A tiny gear motor turns an M2 steel screw. This piece travels on the screw and swings a lever that locks a pipette tip.

- Datum: the screw's axis, upright; x across, y towards the lever's pivot; z = 0 at mid-height with the lock open.
- Lever: a plate 1 mm thick whose near face is at x 1.7, with a slot for a 1.5 mm pin at y 2.5, z 0. The pin is fixed in this piece and reaches in to x -1.3.
- Room: a slot in the block with a flat wall at x -2.4, and shelves at z -5.7 and 5.5.
- Travel: 2.4 mm downward from the open position.
- Force on the pin: 15 N along the screw.
- It must not turn with the screw.
- Greased; one stroke each way per tip.
- 300 a year.

Brass runs well on a steel screw and machines easily at this size, so the nut is a small milled brass block, tumbled afterwards.

The block's own shape stops it turning. Its flat side, 6.6 mm long, lies 0.05 mm from the slot's wall and leans on it when the screw drives. On the other side it ends 0.1 mm short of the lever.

The lever bears on the pin 2.5 mm from the screw's axis in y and, at the middle of its thickness, 2.2 mm in x. That is 3.3 mm in all, so 15 N tries to tip the nut with 50 Nmm. A height of 4.4 mm gives eleven turns of thread, over twice the screw's diameter, to resist that. The nut still clears the lower shelf by 1.1 mm at the end of its travel.

The pin's hole is 1.55 mm for a bonded fit and runs right through the block. Between it and the thread 0.7 mm of brass remains.

The part in FreeCAD (millimetres):

```python
"""Lock nut."""

import FreeCAD as App
import Part
from FreeCAD import Vector

X, Z = Vector(1, 0, 0), Vector(0, 0, 1)
BOND = 0.05  # play of a bonded seat

LEVER_Y = -5.2
NUT_ARM = 9.6
LOCK_MOTOR_Y = -17.3
LOCK_NUT_X, LOCK_NUT_H, LOCK_NUT_PIN = (-2.35, 1.6), 4.4, LEVER_Y - NUT_ARM - LOCK_MOTOR_Y
LOCK_NUT_LENGTH = LOCK_NUT_X[1] - LOCK_NUT_X[0]
LOCK_NUT_HOLES = [
    Part.makeCylinder(2 / 2, LOCK_NUT_H, Vector(0, 0, -LOCK_NUT_H / 2), Z),
    Part.makeCylinder((1.5 + BOND) / 2, LOCK_NUT_LENGTH, Vector(LOCK_NUT_X[0], LOCK_NUT_PIN, 0), X),
]

nut = Part.makeBox(LOCK_NUT_LENGTH, LOCK_NUT_PIN + 1.8 + 2.3, LOCK_NUT_H, Vector(LOCK_NUT_X[0], -2.3, -LOCK_NUT_H / 2))
for hole in LOCK_NUT_HOLES:
    nut = nut.cut(hole)

result = nut
Part.show(result)
```
